- Holds the rear output bearing's inner ring on the carrier against its preload.
- Datum: the carrier's rear face; distances run rearward.
- Inner ring: 40 to 44.2 mm across, rear face at 1.0. The ball cage begins at 45 mm across.
- A shim fills 0 to 1.0, with a 21.4 mm bore.
- Carrier: 21 mm centre bore; six M3 threads on a 33 circle.
- Planet pins end at 0.8.
- A 17 mm hub runs through the middle, at up to 3,000 rpm.
- A fixed wall stands at 4.0.
- Load: 1,050 N of pull all round, or 1.7 kN on one side at peak tilt.
- Runs in grease; 1,500 a year.

Only 3 mm lies between the bearing ring and the fixed wall. The plate takes 2.5 of it and leaves 0.5 mm running clearance, which means the six screws must be countersunk flush.

The load pushes at the rim while the screws hold on a 33 mm circle, so the plate works in bending. C45 turned from bar is strong enough on the estimate of about 230 MPa at peak tilt, still to be tested. All six threads are used, because tilt loads one side at a time.

At 44 mm the rim covers the inner ring and stays clear of the cage. A spigot of 20.96 mm, 3 mm long, passes the shim and enters the carrier's bore by 2 mm. It centres the plate, which matters because the 18 mm bore clears the spinning hub by only 0.5 mm all round. Spigot and clamping face are cut in one chucking, so the plate presses squarely on the ring.

CAD program (OpenSCAD, mm):

```openscad
// Bearing retainer. z = 0 is the clamping face, 1.0 behind the carrier's rear face; +z points forward, into the carrier.

$fn = 192;

EDGE = 0.3;  // broken edge
CLEARANCE = [[3, 3.4], [4, 4.5], [5, 5.5]];  // ISO 273, medium
SUNK_HEAD = 2.24;  // ISO 10642 head, in screw diameters
DOWEL_ANGLE = 180;
SUN_ROOM_D = 21;
RETAINER_D = 44;
RETAINER_T = 2.5;
RETAINER_BORE = 18;
RETAINER_SPIGOT_L = 3;
RETAINER_PLAY = 0.04;
RETAINER_SCREW = 3;
RETAINER_SCREWS = 6;
RETAINER_CIRCLE = 33;
RETAINER_ANGLES = [for (k = [0 : RETAINER_SCREWS - 1]) DOWEL_ANGLE + 360 / RETAINER_SCREWS * (k + 0.5)];

eps = 0.01;

module half_section() {
    spigot_r = (SUN_ROOM_D - RETAINER_PLAY) / 2;
    outer_r = RETAINER_D / 2;
    bore_r = RETAINER_BORE / 2;
    polygon([
        [bore_r, RETAINER_SPIGOT_L],
        [spigot_r - EDGE, RETAINER_SPIGOT_L],
        [spigot_r, RETAINER_SPIGOT_L - EDGE],
        [spigot_r, 0],
        [outer_r, 0],
        [outer_r, -RETAINER_T + EDGE],
        [outer_r - EDGE, -RETAINER_T],
        [bore_r + EDGE, -RETAINER_T],
        [bore_r, -RETAINER_T + EDGE]
    ]);
}

// Screw hole from z = 0 up, with a 90 degree countersink at z = 0
module countersunk_hole(d, head_d, depth) {
    translate([0, 0, -eps]) {
        cylinder(d = d, h = depth + 2 * eps);
        cylinder(r1 = head_d / 2 + eps, r2 = 0, h = head_d / 2 + eps);
    }
}

module retainer() {
    difference() {
        rotate_extrude() half_section();
        for (angle = RETAINER_ANGLES)
            rotate([0, 0, angle])
                translate([RETAINER_CIRCLE / 2, 0, -RETAINER_T])
                    countersunk_hole(lookup(RETAINER_SCREW, CLEARANCE), SUNK_HEAD * RETAINER_SCREW, RETAINER_T);
    }
}

retainer();
```
